A litter basket is lowered by hand or davit into a cradle on a moving boat, and the water then drags it toward the stern. Two stops at the cradle's aft end hold it.

Heights are from the underside of the cradle's low cross tube, distances aft from that tube's aft face.
- The tube is aluminium, 25 mm high, and the stop is welded to its aft face.
- The basket's bottom sits at height 35. Its back is upright, a few millimetres ahead of the tube's aft face.
- The stop bears on the basket up to height 105.
- The basket may come down 20 mm too far aft and must be led in.
- Drag: up to 160 N on each stop.
- A fixed wall is passed at 51 mm; leave 25 mm for fingers.
- In fresh water. 400 a year.

A plate on edge is stiff in the direction of the drag and offers little face to the water. It is laser cut from 4 mm 5052 and welded to the cross tube by its straight front edge.

That edge runs upright to height 105 and forms the bearing face. Above it the edge slopes aft by 20 mm over the next 40 mm. A basket that comes down up to 20 mm too far aft meets this slope and slides forward into place. The tip is left 3 mm wide, not sharp.

The plate reaches 20 mm aft at its foot and 23 mm at its tip, which leaves 28 mm to the wall. The worst push is 160 N at height 105, 80 mm above the top of the weld, or 12.8 N m. The section there is 20.5 mm deep, so the stress is 12,800 / (4 x 20.5² / 6) = 46 MPa.

CAD program (build123d, mm):

```python
"""Basket stop, drawn lying flat: x runs aft from the cross tube's aft face, y up from its underside, z across the boat."""

from build123d import *

LOW_TIE_Z = 245
HORN = (20, 40)
HORN_TIP = 3
BACK_STOP_Z = 350  # top of the bearing face; like LOW_TIE_Z, the cross tube's underside, it is a height on the boat, and the slope rises above it
LUG_T = 4
UP = (0, 0, 1)


def plate(thick, outline, *holes, corner=0):
    """A flat plate; holes are (diameter, centres)."""
    with BuildPart() as part:
        with BuildSketch() as sketch:
            Polygon(*outline, align=None)
            if corner:
                fillet(sketch.vertices(), corner)
            for d, centres in holes:
                with Locations(*centres):
                    Circle(d / 2, mode=Mode.SUBTRACT)
        extrude(amount=thick, dir=UP)
    return part.part


(out, high), top = HORN, BACK_STOP_Z - LOW_TIE_Z

result = plate(LUG_T, [(0, 0), (out, 0), (out + HORN_TIP, top + high), (out, top + high), (0, top)])
```
